The control console of a cooking machine needs its rear end wall, 150 a year. Positions are (out from the cabinet, up from the lower edge) in mm.

- It closes the end of a folded hood of 1.5 mm sheet with 3 mm outside bends, flush with the hood's outside. The profile runs (0, 0), (378.5, 0), (378.5, 891), (88.5, 1045), (0, 1045). The wall is welded to hood and cabinet.
- Warm air leaves through a louvre panel, 220 x 300, at (188.5, 680), with four M5 screws 196 x 276 apart. A filter of the same size sits behind it.
- The mains cable, 28 mm thick, enters by an M40 gland at (278.5, 40).
- A lockable main switch sits behind the wall at (98.5, 910). Its shaft is 8 mm; four M4 screws 68 mm apart each way hold it.
- Hands and cloths touch the outside daily.

The hood's profile fixes the outline, so the work lies in the openings. One flat blank of 1.5 mm 304 takes them all in a single laser cut, and the same thickness as the hood makes an even corner weld.

The three upper corners have 3 mm radii to follow the hood's bends, so no gap is left to fill. The lower ones stay square.

The air window is 172 x 252 mm with 6 mm corners. It is smaller than the louvre panel by 24 mm on each side, which leaves metal for the screws and for the filter's flange.

The gland's hole is 40.4 mm, a free fit for its thread. The switch needs only a 13 mm hole for its shaft and four of 4.5 mm. Its body stays behind the sheet, so the wall keeps its stiffness where a hand turns the knob.

The laser leaves the outline's edge on the outside face sharp, and it would cut the hands that wipe it. Before the wall is welded in, that edge is ground 0.3 mm at 45 degrees wherever it doesn't butt against the cabinet. The other 1.2 mm of the sheet stay flush with the hood for the corner weld. Against the cabinet, up to 835 mm, the edge stays square. The openings' edges lie under the louvre panel, the gland and the switch's front plate.

The model, in build123d:

```python
"""Console vent side.

x runs out from the machine's middle and y up from the floor, so the brief's (0, 0) lies at (921.5, 100). The outside face is z = 1.5.
"""

from math import radians, tan
from build123d import *

TUBE = 80
FRAME_Z = 100  # clearance under the frame
RAIL_Y = 880
HALF_W = RAIL_Y + TUBE / 2
CAB_TOP = 935
SKIN = 1.5
THIN_BREAK = 0.3  # ground at 45 degrees on the outline's outside edge, which hands meet
CAB_Y = HALF_W + SKIN
LOUVRE_W, LOUVRE_H, LOUVRE_RIM, LOUVRE_HOLE = 220, 300, 12, 5.5  # the louvre panel, the inset of its screws and their holes
CONSOLE_Y, CONSOLE_TOP, CONSOLE_FLAT, CONSOLE_SLOPE = 1300, 1145, 1010, 28
CONSOLE_LIP = CONSOLE_TOP - (CONSOLE_Y - CONSOLE_FLAT) * tan(radians(CONSOLE_SLOPE))
MAINS_AT, MAINS_GLAND = (1200, 140), 40
ISOLATOR_AT = (1020, 1010)
ISOLATOR_HOLES = 68
ISOLATOR_SHAFT = 13
CONSOLE_LOUVRE_AT = (1110, 780)


def grid(w, h):
    return [(i * w / 2, j * h / 2) for j in (-1, 1) for i in (-1, 1)]


def outline(*points):
    """A polygon, whichever way round its corners are listed."""
    face = Face(Wire.make_polygon([Vector(p) for p in points]))
    return face if face.normal_at().Z > 0 else -face


def louvre_screws():
    return grid(LOUVRE_W - 2 * LOUVRE_RIM, LOUVRE_H - 2 * LOUVRE_RIM)


def louvre_window():
    """The opening behind a louvre panel, and the holes of its screws."""
    with BuildSketch(mode=Mode.PRIVATE) as window:
        RectangleRounded(LOUVRE_W - 4 * LOUVRE_RIM, LOUVRE_H - 4 * LOUVRE_RIM, 6)
        with Locations(*louvre_screws()):
            Circle(LOUVRE_HOLE / 2)
    return window.sketch


CONSOLE_LINE = [(CONSOLE_Y, FRAME_Z), (CONSOLE_Y, CONSOLE_LIP), (CONSOLE_FLAT, CONSOLE_TOP), (CAB_Y, CONSOLE_TOP), (CAB_Y, CAB_TOP)]


def make_console_side():
    with BuildPart() as side:
        with BuildSketch():
            add(outline(*CONSOLE_LINE[:4], (CAB_Y, FRAME_Z)))
            fillet(vertices().filter_by_position(Axis.Y, CAB_TOP, CONSOLE_TOP), 2 * SKIN)
        extrude(amount=SKIN)
    return side.part


with BuildPart() as side:
    add(make_console_side())
    chamfer(side.edges().group_by(Axis.Z)[-1], THIN_BREAK)
    with Locations((CAB_Y, FRAME_Z)):  # the edge stays square where it butts against the cabinet
        Box(THIN_BREAK, CAB_TOP - FRAME_Z, SKIN, align=(Align.MIN, Align.MIN, Align.MIN))
    with BuildSketch():
        with Locations(CONSOLE_LOUVRE_AT):
            add(louvre_window())
        with Locations(MAINS_AT):
            Circle((MAINS_GLAND + 0.4) / 2)
        with Locations(ISOLATOR_AT):
            Circle(ISOLATOR_SHAFT / 2)
            with GridLocations(ISOLATOR_HOLES, ISOLATOR_HOLES, 2, 2):
                Circle(4.5 / 2)
    extrude(amount=SKIN, mode=Mode.SUBTRACT)

result = side.part
```
